We need a fixed liner that takes a robot's cables up through its turning first joint and keeps gear grease off them. Heights are from the floor of its seat in the iron base.

- Seat: 49 mm bore, 20.85 deep, above a 44 mm cable duct.
- Turning gears with a 53 mm bore surround the liner from 80 to 191.
- A 50 mm shaft seal in the turret has its lip at 197. It comes down over the liner's top at assembly.
- A V-ring for a 50 mm shaft sits on the liner from 217 to 225.
- A turning steel plate lies at 228.

The turret swings ±170° at up to 171°/s. Nine cables go through, and plugs up to 26 mm across are drawn in one at a time. The liner must never turn or creep upwards, and grease must not leak past its foot. We build 400 a year.

The liner needs a full-size cable way, a hard running surface and a tight foot. Precision C45 tube, 50 × 44 mm, gives a bore level with the duct and clears the gears by at least 1.4 mm a side, so only the ends need turning.

The foot is 49.07 mm in a 49 mm seat. This press fit holds the tube and closes the grease path without a screw or groove in a 3 mm wall. The spigot is 22 mm long, more than the seat's depth, so the tube stops on the seat's floor and not on its shoulder.

From 187 to 221 mm the outside is hardened and ground to 49.85 mm for the seal. Grinding it slightly under size keeps the wheel off the rest. Drawn tube is normally held to ±0.2 mm, and at 49.8 mm it would not grind clean, so it is ordered at 50.0 to 50.2 mm. A taper of about 20° at the top opens the lip as the turret comes down. It begins at 221 mm, so the V-ring grips by its lower half only, which must be tested. Both bore ends are chamfered 0.5 mm for the cables. The tube is 226 mm long, 2 mm short of the turning plate, and blackened against rust.

The part in build123d (millimetres):

```python
"""Cable tube. It stands upright, and the floor of its seat lies on z = 163."""

import math
from build123d import *

X, Y, Z = Vector(1, 0, 0), Vector(0, 1, 0), Vector(0, 0, 1)
PITCH = {3: 0.5, 4: 0.7, 5: 0.8, 6: 1, 8: 1.25, 10: 1.5, 12: 1.75}
LEAD = 0.5
TIGHT = 0.07
J1_FACE = 185
TUBE = 50
TUBE_BORE = 44
TUBE_SPIGOT = 49
TUBE_FOOT = 163
TUBE_LAND = 350
TUBE_TOP = 389
SEAL_LEAD, LAND_GROUND = (1.75, 4.8), 0.15  # DIN 3760: a tube's 20 degree lead-in; its hardened land is ground so much under size


def point(way, level, spot):
    u, v = spot
    return Vector(level, u, v) if way.X else Vector(u, level, v) if way.Y else Vector(u, v, level)


def plane(way, level=0, spot=(0, 0)):
    return Plane(point(way, level, spot), x_dir=Y if way.X else X, z_dir=way)


def turn(profile, axis=Z, at=(0, 0), mode=Mode.ADD):
    """Revolves a half section of (radius, level) or (radius, level, corner radius)."""
    base = plane(axis, 0, at)
    return revolve(Plane(base.origin, x_dir=base.x_dir, z_dir=base.x_dir.cross(axis)) * rounded(profile), Axis(base.origin, axis), mode=mode)


def rounded(corners):
    """A polygon of (u, v) or (u, v, corner radius)."""
    edges, ends = [], []
    for a, b, c in zip(corners[-1:] + corners[:-1], corners, corners[1:] + corners[:1]):
        p, r = Vector(*b[:2]), b[2] if len(b) > 2 else 0
        back, on = (Vector(*a[:2]) - p).normalized(), (Vector(*c[:2]) - p).normalized()
        half = math.radians(back.get_angle(on)) / 2
        ends.append((p + back * r / math.tan(half), p + on * r / math.tan(half)))
        if r:
            edges.append(Edge.make_three_point_arc(ends[-1][0], p + (back + on).normalized() * (r / math.sin(half) - r), ends[-1][1]))
    edges += [Edge.make_line(a[1], b[0]) for a, b in zip(ends, ends[1:] + ends[:1]) if (a[1] - b[0]).length > 1e-6]
    return upright(edges)


def upright(edges):
    face = Face(Wire(edges))
    return face if face.normal_at().Z > 0 else -face


def pitch_of(holes):
    return holes.fine or PITCH.get(holes.d, 0)


def drill_depth(holes):
    """Of the full diameter: a tap has three pitches of hole under its tip."""
    return holes.depth + {"tapped": 3 * pitch_of(holes), "reamed": 2}.get(holes.kind, 0)


def drill_size(holes):
    return round(holes.d - (pitch_of(holes) if holes.kind.startswith("tapped") else 0.2 * (holes.kind == "reamed")) + 0.001, 1)


def drill(*patterns):
    for holes in patterns:
        r, core, deep = holes.d / 2, drill_size(holes) / 2, drill_depth(holes)
        mouth = [(r, 0)]
        if holes.head:
            mouth = [(holes.head[0] / 2, 0), (holes.head[0] / 2, -holes.head[1]), (r, -holes.head[1])]
        if holes.sink:
            mouth = [(holes.sink / 2, 0), (r, r - holes.sink / 2)]
        end = [(core, -holes.depth), (core, -deep)] if deep > holes.depth else []
        tip = 0 if holes.kind in ("clear", "tapped through") else core / math.tan(math.radians(holes.point / 2))
        bit = Solid.revolve(Plane.XZ * rounded([(0, 0), *mouth, (r, -holes.depth), *end, (0, -deep - tip)]), 360, Axis.Z)
        add([plane(holes.way, holes.level, spot) * bit for spot in holes.spots], mode=Mode.SUBTRACT)


def sleeve(outer, inner, start, end, spigot=0, spigot_at=(), land=None):
    """A tube with broken ends. Its spigot, between those levels, stops on its seat's floor.
    land: the other end slides into a lip seal by a long lead-in, and is ground as far as this level."""
    r, i, s = outer / 2, inner / 2, spigot / 2

    def tip(level, way):
        if level in spigot_at:
            step = spigot_at[way > 0]
            return [(s - LEAD, level), (s, level + way * LEAD), (s, step), (r, step)]
        if land is None:
            return [(r - LEAD, level), (r, level + way * LEAD)]
        ground = r - LAND_GROUND / 2
        return [(r - SEAL_LEAD[0], level), (ground, level + way * SEAL_LEAD[1]), (ground, land), (r, land)]
    return [(i, start + LEAD), (i + LEAD, start), *tip(start, 1), *tip(end, -1)[::-1], (i + LEAD, end), (i, end - LEAD)]


CABLE_TUBE_SECTION = sleeve(TUBE, TUBE_BORE, TUBE_FOOT, TUBE_TOP, TUBE_SPIGOT + TIGHT, (TUBE_FOOT, J1_FACE), TUBE_LAND)


def turned(section, *holes):
    with BuildPart() as piece:
        turn(section)
        drill(*holes)
    return piece.part


result = turned(CABLE_TUBE_SECTION)
```
